In a finger drive, a worm with a 1.96 mm journal needs its rear bearing in a steel limb that begins 0.9 mm behind the worm's shoulder and ends at 3.5 mm, with a gear on the same shaft from 3.85 mm. The worm is 5.5 mm over its thread and can only be put in through this limb. A hardened washer, 2.1 by 3.6 by 0.3 mm, lies on the shoulder and passes on 157 N while turning at about 340 rpm, and 496 N standing still; the end play must be set at assembly, everything runs in grease, and the yearly need is 1,200.

The worm has to pass the limb's hole, and the end play has to be adjustable. One screwed bush answers both. An M6.5 × 0.5 thread has a 6.0 mm core in the limb, which lets the 5.5 mm worm through, and a tenth of a turn moves the thrust face by 0.05 mm.

Phosphor bronze runs well on the hardened journal and washer. The washer bears on 6.7 mm²: 23 MPa turning and 74 MPa locked. The bore is 2.0 mm, for 0.04 mm of play.

The bush is 3.18 mm long. At its working setting it ends flush with the limb, 0.35 mm short of the gear, and its face stands out toward the washer. A slot 1.5 mm wide and 0.6 mm deep crosses the rear face, for a forked blade that reaches past the journal. Face, bore and thread are turned in one chucking, so that they are square to one another. The two outer edges are broken by 0.35 mm.

The model, in FreeCAD:

```python
"""Rear bush. Screws into the limb (M6.5 x 0.5) and sets the worm's end play; a forked blade turns it astride the journal, and a drop of thread lock keeps it.
Z runs along the worm toward the gear, and the worm's shoulder lies at z = 4.4."""

import FreeCAD as App
import Part
from FreeCAD import Vector

RUN = 0.04
WORM_Y = (-2.1, 4.4)
JOURNAL_D = 2
WASHER_T = 0.3
REAR_BUSH_D = 6.5
BUSH_EDGE = 0.35
BUSH_SLOT = 1.5
BUSH_SLOT_DEPTH = 0.6
REAR_LIMB = (5.3, 7.9)

REAR_SEAT = WORM_Y[1] + WASHER_T + RUN / 2

bore, r, end = JOURNAL_D / 2, REAR_BUSH_D / 2, REAR_LIMB[1]
length = end - REAR_SEAT

bush = Part.makeCylinder(r, length, Vector(0, 0, REAR_SEAT))
bush = bush.makeChamfer(BUSH_EDGE, [e for e in bush.Edges if isinstance(e.Curve, Part.Circle)])
bush = bush.cut(Part.makeCylinder(bore, length + 2, Vector(0, 0, REAR_SEAT - 1)))

slot = Part.makeBox(BUSH_SLOT, 8, BUSH_SLOT_DEPTH + 1, Vector(-BUSH_SLOT / 2, -4, end - BUSH_SLOT_DEPTH))
bush = bush.cut(slot)

result = bush
Part.show(result)
```
